This part holds one of a drone's four legs under its flat belly plate.

Datum: the point where the leg's axis meets the plate's underside.

- The leg is a tube 25 mm outside, to be bonded in. It leans outward 20 degrees from the vertical.
- Four M3 screws come down through the plate on a 19 mm square, two sides of it parallel to the lean. They project 5 mm.
- A hard landing pushes the foot straight up with 190 N, 492 mm down the leg's axis.
- Outdoors, with water and detergent.
- Mass counts, as on any aircraft.
- 1,000 a year.

The foot lies 168 mm outboard, so a landing tries to pry the socket off the plate. It tips about the head's outer edge and pulls on the two inner screws. A 37.5 mm head, cut at 20 degrees, puts that edge 20 mm out, 29.5 mm from those screws. Each then carries 190 x 148 / 29.5 / 2 = 480 N, about 95 MPa in an M3.

Everything but the slanted face is round about the leg's axis. So I turn it from 6061 bar, mill the face to the lean, then tap the four holes square to it, 6 mm deep for the 5 mm of screw.

The leg enters 42 mm, into a 25.1 mm bore that leaves a film for the adhesive, and stops on a shoulder. Above this an 18 mm bore saves weight. The sleeve is 28.5 mm outside; where it meets the head it sees 34 MPa. A cone eases that step. The part is anodised.

The part in build123d (millimetres):

```python
"""Leg socket. The origin is the datum, but z runs up the leg's axis, so the plate's face is the one that slants; the leg leans outward toward +x."""

import math
from build123d import *

BOTTOM = (Align.CENTER, Align.CENTER, Align.MIN)
SIDES = (1, -1)
G14, G38, G_PITCH, SMA = 13.157, 16.662, 1.337, 6.35  # ISO 228 pipe threads G1/4 and G3/8, 19 threads an inch; SMA is 1/4-36
PITCH = {3: 0.5, 4: 0.7, 5: 0.8, 6: 1, 8: 1.25, G14: G_PITCH, G38: G_PITCH, SMA: 0.706}
TAP_DRILL = {3: 2.5, 4: 3.3, 5: 4.2, 8: 6.8, G14: 11.8}
LEG_SPLAY = 20
LEG_D = 25
SOCKET_D, SOCKET_HEAD, SOCKET_SLEEVE, SOCKET_L, SOCKET_SEAT, SOCKET_BORE = 37.5, 11, 28.5, 55, 13, 18
SOCKET_SCREWS = [(sx * 9.5, sy * 9.5) for sx in SIDES for sy in SIDES]


def outline(points, plane=Plane.XY):
    """A sketch through corners (u, v) or (u, v, radius)."""
    if sum(a[0] * b[1] - b[0] * a[1] for a, b in zip(points, [*points[1:], points[0]])) < 0:
        points = points[::-1]
    with BuildSketch(plane) as sketch:
        with BuildLine():
            Polyline([p[:2] for p in points], close=True)
        make_face()
        for u, v, radius in (p for p in points if len(p) == 3):
            fillet(sketch.vertices().sort_by_distance((u, v, 0))[0], radius)
    return sketch.sketch


def spin(section):
    """Revolves corners (r, z) about z."""
    revolve(outline(section, Plane.XZ), Axis.Z)


def hole(at, along, d, depth):
    return {"at": tuple(at), "along": tuple(along), "d": d, "depth": depth}


def tapped(at, along, size, depth, through=False):
    return {**hole(at, along, TAP_DRILL[size], depth + (0 if through else 3 * PITCH[size])), "tap": size, "tap_depth": depth, "through": through}


def drill(holes):
    """Cuts plain and tapped holes; threads are drawn at their major diameter."""
    for h in holes:
        with Locations(Plane(h["at"], z_dir=h["along"])):
            Cylinder(h["d"] / 2, h["depth"], align=BOTTOM, mode=Mode.SUBTRACT)
            if "point" in h:
                with Locations((0, 0, h["depth"])):
                    Cone(h["d"] / 2, 0, h["point"], align=BOTTOM, mode=Mode.SUBTRACT)
            if "tap" in h:
                Cylinder(h["tap"] / 2, h["tap_depth"], align=BOTTOM, mode=Mode.SUBTRACT)


SOCKET_RISE = SOCKET_D / 2 * math.tan(math.radians(LEG_SPLAY)) + 0.5
SOCKET_PROFILE = [(SOCKET_SLEEVE / 2 - 0.6, -SOCKET_L), (SOCKET_SLEEVE / 2, -SOCKET_L + 0.6), (SOCKET_SLEEVE / 2, -SOCKET_HEAD - 4), (SOCKET_D / 2, -SOCKET_HEAD), (SOCKET_D / 2, SOCKET_RISE)]
SOCKET_INSIDE = [(SOCKET_BORE / 2, SOCKET_RISE), (SOCKET_BORE / 2, -SOCKET_SEAT), (LEG_D / 2 + 0.05, -SOCKET_SEAT), (LEG_D / 2 + 0.05, -SOCKET_L + 0.6), (LEG_D / 2 + 0.65, -SOCKET_L)]
SOCKET_FACE = Plane(Rot(0, LEG_SPLAY, 0))
SOCKET_HOLES = [tapped(SOCKET_FACE.from_local_coords(at), -SOCKET_FACE.z_dir, 3, 6) for at in SOCKET_SCREWS]

with BuildPart() as socket:
    spin(SOCKET_PROFILE + SOCKET_INSIDE)
    split(bisect_by=SOCKET_FACE, keep=Keep.BOTTOM)
    drill(SOCKET_HOLES)

result = socket.part
```
